This upright carries a 0.6 kg camera head at each end on a drone and rolls about its middle. Measure x right and z up from the roll axis.

1. Roll axis: four M3 on a 20 mm circle clamp an axle in front and a motor behind; the axle has an 8 mm pilot.
2. Heads: 62 mm wide brackets seat on the ends at z ±96, with M3 screws at x ±20, z ±90.5. Each must slide 3 mm either way. The heads' centres are at z ±150.
3. Sensor case, 26 x 8 mm, z 16 to 24: M2 at x ±9.5, z 20.
4. Video module, 16 x 18 mm, stuck on at z -33.
5. Balance weights: M3 at x ±26, z -77.3.
6. Roll stops: 2.2 mm screws through at x -26, z ±44.5.
7. A head sways above 30 Hz and stands a 30 N push at z 185.

Light weight matters; 50 a year.

Sway decides the material. The mast is a ladder: two rails 10 mm wide in a 6 mm plate, flexing over the 69 mm between the middle web and the upper rung. In 6061-T6 they give about 35 N/mm at a head's centre, and with 0.6 kg that is 38 Hz. A plastic laminate with a tenth of the modulus would fall to about 12 Hz.

A 30 N push at z 185 bends the rails at the web with 30 x 169 / 120 mm³ = 42 MPa.

The plate is 62 x 192 mm, as wide as the head brackets. The windows save about 75 g. They take two thirds of the plate's width, and so of its bending stiffness, but the 38 Hz that remains is enough. They leave a pad for the sensor above the web and a 17 mm tongue for the video module below it. The lower rung is 22 mm high, which keeps the balance weights' threads out of the rails' flexing length; the upper needs only 11 mm.

The heads' holes are slots with 3 mm of slide each way. The outline is milled from plate, and the small holes are drilled, tapped and reamed in a jig.

CAD program (build123d, mm):

```python
"""Mast, drawn flat: y here is the brief's z, and the back face lies at z = 0."""

import math
from build123d import *

CUT = Mode.SUBTRACT
clear = {2: 2.4, 2.5: 2.9, 3: 3.4, 4: 4.5}  # ISO 273 clearance holes
lead_in = 0.3
gimbal_bolts = 20
axle_pilot = 8
mast_width, mast_half, mast_thickness, mast_rail = 62, 96, 6, 10
mast_web, upper_rung, lower_rung = 16, 85, -74
rung_screw_x, rung_screw_z, rung_slot = 20, 90.5, 16
sensor_size, sensor_z, sensor_screw_x = (26, 22, 8), 16, 9.5
tongue_width, tongue_end = 17, -42
lug_z = 40.5
lug_height = 8
head_slide = (3, 2.5)  # a head slides so far either way, across on its rung and fore and aft on its bracket
trim_screw_z = -77.3


def polar(radius, angle):
    return radius * math.cos(math.radians(angle)), radius * math.sin(math.radians(angle))


def both_sides(points):
    return [(x, side * y) for x, y in points for side in (1, -1)]


def bolt_circle(d):
    return [polar(d / 2, angle) for angle in (45, 135, 225, 315)]


def rounded_outline(points, radius):
    with BuildSketch(mode=Mode.PRIVATE) as outline:
        Polygon(*points, align=None)
        fillet(outline.vertices(), radius)
    return outline.sketch


def holes(points, d):
    """Round holes in the sketch that is being drawn."""
    with Locations(*points):
        return Circle(d / 2, mode=Mode.PRIVATE)


def rims(piece, d):
    """The round edges of that diameter, from the lowest to the highest."""
    return piece.edges().filter_by(GeomType.CIRCLE).filter_by(lambda edge: abs(2 * edge.radius - d) < 0.001).sort_by(Axis.Z)


lug_screw_x = mast_rail / 2 - mast_width / 2
rung_screws = both_sides([(rung_screw_x, rung_screw_z), (-rung_screw_x, rung_screw_z)])
lug_screws = both_sides([(lug_screw_x, lug_z + lug_height / 2)])
sensor_screws = [(side * sensor_screw_x, sensor_z + sensor_size[2] / 2) for side in (1, -1)]
trim_screws = [(side * lug_screw_x, trim_screw_z) for side in (1, -1)]

inner, sensor_half, sensor_top = mast_width / 2 - mast_rail, sensor_size[0] / 2, sensor_z + sensor_size[2]
upper = [(sensor_half, sensor_top), (sensor_half, mast_web), (inner, mast_web), (inner, upper_rung)]
lower = [(tongue_width / 2, tongue_end), (tongue_width / 2, -mast_web), (inner, -mast_web), (inner, lower_rung)]
with BuildPart() as mast:
    with BuildSketch():
        RectangleRounded(mast_width, 2 * mast_half, 1.5)
        for half in (upper, lower):
            add(rounded_outline(half + [(-x, y) for x, y in reversed(half)], 3), mode=CUT)
        with Locations(*rung_screws):
            SlotCenterToCenter(2 * head_slide[0], clear[3], mode=CUT)
        with Locations((0, rung_screw_z)):
            SlotOverall(rung_slot, clear[3], mode=CUT)
        add(holes(bolt_circle(gimbal_bolts), clear[3]), mode=CUT)
        add(holes(trim_screws, 3), mode=CUT)
        add(holes(lug_screws, clear[2]), mode=CUT)
        add(holes(sensor_screws, 2), mode=CUT)
        Circle(axle_pilot / 2, mode=CUT)
    extrude(amount=mast_thickness)
    chamfer(rims(mast, axle_pilot)[-1], lead_in)

result = mast.part
```
